- Job: the long right ear of a ball-bodied toy robot, and the place where a child grabs or leans on it.
- Datum: the ball's centre. The ball is 50 mm in outer radius with a 2 mm wall, split into front and rear shells by a plane through the ear's middle.
- The ear's axis leans 30 degrees from vertical toward the robot's right.
- Four ledges in the shells, 1.5 mm wide, face outward 38.85 mm along that axis. They lie 6 mm to either side of it and begin 24.2 mm in front of and behind it.
- The shells close round the ear from front and back; their opening will be cut to its shape with 0.15 mm of play.
- Load: 50 N straight down.
- Silver in colour, indoor use, safe to touch.
- 200,000 a year.

The ear must carry 50 N and stay in without a fastener. I make it half an ellipsoid, 35.4 mm wide, 54.6 mm long and 19.6 mm high, hollow with a 1.5 mm wall. Its open rim lies inside the ball and is wider than the dome where that passes the wall, so the closed shells trap it.

The rim stands on the four ledges. Along the ear's axis the push is 50 × cos 30° = 43 N, on about 9 mm² of contact: 5 MPa, little for ABS. The dome has no sharp edge to hurt a hand.

It is moulded in ABS, which takes silver paint. The dome draws straight off along its axis, so a plain two-plate mould does, gated on the hidden rim. One groove 0.2 mm deep and three notches 0.45 mm deep decorate the outside; they are shallow enough to leave more than 1 mm of wall.

The model, in build123d:

```python
"""Right ear. The origin is the middle of its open rim, 39 mm from the ball's centre along the ear's axis;
z runs outward along that axis, and y toward the robot's back."""

import math
from functools import cache
from build123d import *

SKIN = 1.5
DRAFT = 1
EAR_W = 17.7
EAR_L = 27.3
EAR_H = 19.6
EAR_LINE_Y, EAR_NOTCHES, EAR_NOTCH_X = -12.5, (-8.5, -2.5, 3.5), (-12, 1)


def tan(angle):
    return math.tan(math.radians(angle))


def outline(points):
    """A polygon; a third number rounds that corner."""
    face = Face(Wire.make_polygon([p[:2] for p in points]))
    for x, y, *radius in points:
        if radius:
            face = face.fillet_2d(radius[0], [face.vertices().sort_by_distance((x, y, 0))[0]])
    return face if face.normal_at().Z > 0 else -face


def oblong(x0, x1, y0, y1, radius=0):
    (x0, x1), (y0, y1) = sorted((x0, x1)), sorted((y0, y1))
    return outline([(x, y, radius)[: 3 if radius else 2] for x, y in ((x0, y0), (x1, y0), (x1, y1), (x0, y1))])


def shrunk(face, by):
    return Face(face.outer_wire().offset_2d(-by, kind=Kind.INTERSECTION)) if by else face


def drafted(face, plane, depth, draft=DRAFT):
    """The outline, laid on the plane and drawn out to either side; it narrows as it goes."""
    face, way = plane * face, plane.z_dir * depth
    if not draft:
        return Solid.extrude(face, way)
    return Solid.make_loft([face.outer_wire(), shrunk(face, abs(depth) * tan(draft)).outer_wire().moved(Pos(way))], ruled=True)


def block(xs, ys, zs):
    low, high = zip(*map(sorted, (xs, ys, zs)))
    return Solid.make_box(*(b - a for a, b in zip(low, high)), Plane(low))


@cache
def ear_dome(inset=0):
    dome = Solid.make_sphere(1, angle1=0)
    return dome.transform_geometry(Matrix([[EAR_W - inset, 0, 0, 0], [0, EAR_L - inset, 0, 0], [0, 0, EAR_H - inset, 0], [0, 0, 0, 1]]))


def make_left_ear():
    with BuildPart() as ear:
        add(ear_dome())
        add(block((-20, 20), (EAR_LINE_Y - 0.3, EAR_LINE_Y + 0.3), (4, 25)) - ear_dome(0.2), mode=Mode.SUBTRACT)
        for y in EAR_NOTCHES:
            add(drafted(oblong(*EAR_NOTCH_X, y - 1.6, y + 1.6), Plane.XY.offset(22), -10, 2) - ear_dome(0.45), mode=Mode.SUBTRACT)
        add(ear_dome(SKIN), mode=Mode.SUBTRACT)
    return ear.part


with BuildPart() as ear:
    add(make_left_ear().mirror(Plane.YZ))

result = ear.part
```
